Two levelling rods of a robot arm each end in a pivot, and all four pivots shall use the same pin: 800 a year. The pin is fixed to the rod and carries the bearing's inner ring.

Take the rod's face as datum. The rod has a 14 H7 hole, 5 mm deep, with an M10 thread behind it. The bearings have a 17 mm bore, start 4.5 mm from the face and are 14 mm wide in all. Their inner rings are about 21 mm across at the end, and at two of the pivots a fixed ring with a 23 mm bore surrounds the gap. An M10 screw with a washer goes in from the far end and must clamp the inner rings. In a crash the rod pulls sideways with 10 kN.

The crash load settles the material. At the foot of the journal it bends the pin with 10 kN × 7 mm = 70 N m. A 17 mm journal with a 10.5 mm hole has a section modulus of about 412 mm³, so the stress is 170 MPa. That is comfortable for 42CrMo4, turned and then ground on the seats.

A 13.98 mm pilot locates the pin in the rod and stops 0.5 mm short of the hole's floor, so the collar always seats on the rod. The collar is 21 mm across and 4.5 long. It backs the inner ring and clears the 23 mm ring by 1 mm all round.

The journal is 13.7 mm long, 0.3 less than the bearings, so the washer clamps them and not the pin. To keep the collar from tipping over its edge under 10 kN × 11.5 mm, the screw must hold at least 115 / 0.0105 = 11 kN.

The model, in CadQuery:

```python
"""Rod pin."""

import cadquery as cq

LEAD_IN = 0.5
SLIP = 0.02                 # on a shaft that slides into an H7 bore
BALL = (17, 30, 7)          # 6903
EYE_LIP = 2.5
EYE_GAP = 2
PIN_PILOT, PIN_PILOT_L, PIN_COLLAR, PIN_BORE = 14, 5, 21, 10.5

PIN_SEAT = EYE_GAP + EYE_LIP
PIN_END = PIN_SEAT + 2 * BALL[2] - 0.3

pilot = PIN_PILOT - SLIP
pin = (
    cq.Workplane("XY", origin=(0, 0, 0.5 - PIN_PILOT_L))
    .circle(pilot / 2)
    .extrude(PIN_PILOT_L - 0.5)
    .faces(">Z")
    .workplane()
    .circle(PIN_COLLAR / 2)
    .extrude(PIN_SEAT)
    .faces(">Z")
    .workplane()
    .circle(BALL[0] / 2)
    .extrude(PIN_END - PIN_SEAT)
    .faces("<Z or >Z")
    .edges()
    .chamfer(LEAD_IN)
    .faces(">Z")
    .workplane()
    .hole(PIN_BORE)
)

result = pin
```
